We're designing a small internal gear pump and need its ring rotor first; the inner rotor will be generated from your lobes. The ring floats in an iron pocket of 24 mm bore, 4.015 mm deep, whose axis is 0.8 mm from the pump shaft's.

The shaft is 8 mm, and the inner rotor wants at least 2 mm of wall round it. Two kidney ports lie in the pocket's floor on a 7.5 mm radius about the shaft, each 2.5 mm wide. Aim for about 0.28 cm³ a turn. The ring is turned by the inner rotor at about 3,000 rpm, either way, in oil at up to 12 MPa. Quantity: 1,500 a year.

Displacement follows from how far the lobes reach in. I put seven lobes of 3 mm radius on a 10 mm radius, so their tips stand 7 mm from the ring's axis. With 0.8 mm of offset, the inner rotor's outline then runs between about 6.2 and 7.8 mm: π × (7.79² − 6.19²) × 4 = 281 mm³ a turn. It also keeps 2.2 mm of wall round the shaft.

The roots lie at 8.8 mm radius, about level with the ports' outer edge, and leave 3.2 mm of rim. A 0.5 mm radius rounds the corners between lobe and root.

The ring is sintered steel, since the die forms the lobes. To seal well against the inner rotor they still need form grinding, a step not yet arranged. Faces and rim are ground: 4 mm thick for 0.015 mm end play, and 23.96 mm across for 0.04 mm in the pocket, where it floats on oil.

CAD program (FreeCAD, mm):

```python
"""Outer rotor."""

import FreeCAD as App
import Part
from FreeCAD import Vector

LOBES = 7
LOBE_CIRCLE = 10
LOBE_R = 3
ROTOR_D = 24
ROTOR_H = 4
ROOT_CIRCLE = 8.8
RIM_PLAY = 0.04
height = ROTOR_H
d = ROTOR_D - RIM_PLAY

lobe = Part.makeCylinder(LOBE_R, height, Vector(LOBE_CIRCLE, 0, 0))
lobes = [
    lobe.rotated(Vector(0, 0, 0), Vector(0, 0, 1), i * 360 / LOBES)
    for i in range(LOBES)
]

hollow = Part.makeCylinder(ROOT_CIRCLE, height).cut(lobes)
upright_edges = [e for e in hollow.Edges if e.BoundBox.ZLength > height / 2]
hollow = hollow.makeFillet(0.5, upright_edges)

rotor = Part.makeCylinder(d / 2, height).cut(hollow)

result = rotor
Part.show(result)
```
